- Job: keep a hatch latch's lifting handle shut while the catch that normally holds it down has jumped away.
- Datum: axis of the handle's 3 mm hinge pin.
- Room along the pin: 6.4 mm, between two ears of the handle. The handle's underside is 2.7 mm above the axis.
- On one side the handle has a flat tab, 2.8 mm from the axis and reaching 14.8 mm below it.
- On the other side is a fixed wall, 4 mm from the axis and reaching 8.1 mm below it.
- Motion: lifting swings the tab 40° towards the wall.
- Closing torque: at least 15 N mm with the handle shut, at most 70 N mm fully lifted.
- Salt spray. 20,000 a year.

The space round the pin suits a torsion coil pushing tab and wall apart. It is coiled from 0.8 mm wire in 301, a stainless spring steel, because of the salt.

The coil is 5.2 mm outside, so it nests under the handle and beside the tab, and its 3.6 mm bore clears the pin. About 5.5 turns at 0.9 mm pitch make it 5.7 mm long, inside the 6.4 mm between the ears. Both 7 mm legs point down, one on the tab and one on the wall. They leave from opposite ends of the coil, so they can pass each other as the handle swings.

The rate is about 0.83 N mm per degree. Fitted with 25° of preload it gives 21 N mm, and 54 N mm at full lift. The model shows the spring as fitted with the handle shut, its legs about 14° apart. It must be wound with them 25° wider, at about 39°, or it has no preload. At full lift the wire sees about 1,240 MPa, against a strength near 2,000 MPa.

The model, in FreeCAD:

```python
"""Handle spring, drawn as fitted with the handle shut; when free, its legs stand 25 degrees further apart.

The pin's axis is Z, and the legs point down, to -Y.
"""

from math import asin, atan2, cos, degrees, hypot, pi, radians, sin

import FreeCAD as App
import Part
from FreeCAD import Vector

STOP_Y = 11.5
PIVOT_Y = 15.5
TAB_Y = 18.3
COIL_WIRE = 0.8
COIL_R = 2.2
COIL_PITCH = 0.9
COILS = 5
LEG = 7


def splay(distance):
    """The angle at which a leg of the handle spring meets a face this far from the pin."""
    outside = COIL_R + COIL_WIRE / 2
    return degrees(asin(distance / hypot(LEG, outside)) - atan2(outside, LEG))


WRAP = COILS * 360 + 180 - splay(TAB_Y - PIVOT_Y) - splay(PIVOT_Y - STOP_Y)


def coil():
    """The handle spring's coil, and its legs as they leave it for the tab and for the fixed wall."""
    height = COIL_PITCH * WRAP / 360
    helix = Part.makeHelix(COIL_PITCH, height, COIL_R)
    helix.translate(Vector(0, 0, -height / 2))
    start = Part.makeCircle(
        COIL_WIRE / 2,
        Vector(COIL_R, 0, -height / 2),
        Vector(0, 2 * pi * COIL_R, COIL_PITCH),
    )
    wound = Part.Wire(helix.Edges).makePipeShell([Part.Wire([start])], True, True)
    turn = radians(WRAP)
    return wound, Vector(0, -LEG, 0), Vector(-LEG * sin(turn), LEG * cos(turn), 0)


wound, tab_leg, body_leg = coil()
faces = sorted(wound.Faces, key=lambda face: face.CenterOfMass.z)
spring = wound
for end, leg in ((faces[0], tab_leg), (faces[-1], body_leg)):
    spring = spring.fuse(end.extrude(leg))

result = spring
Part.show(result)
```
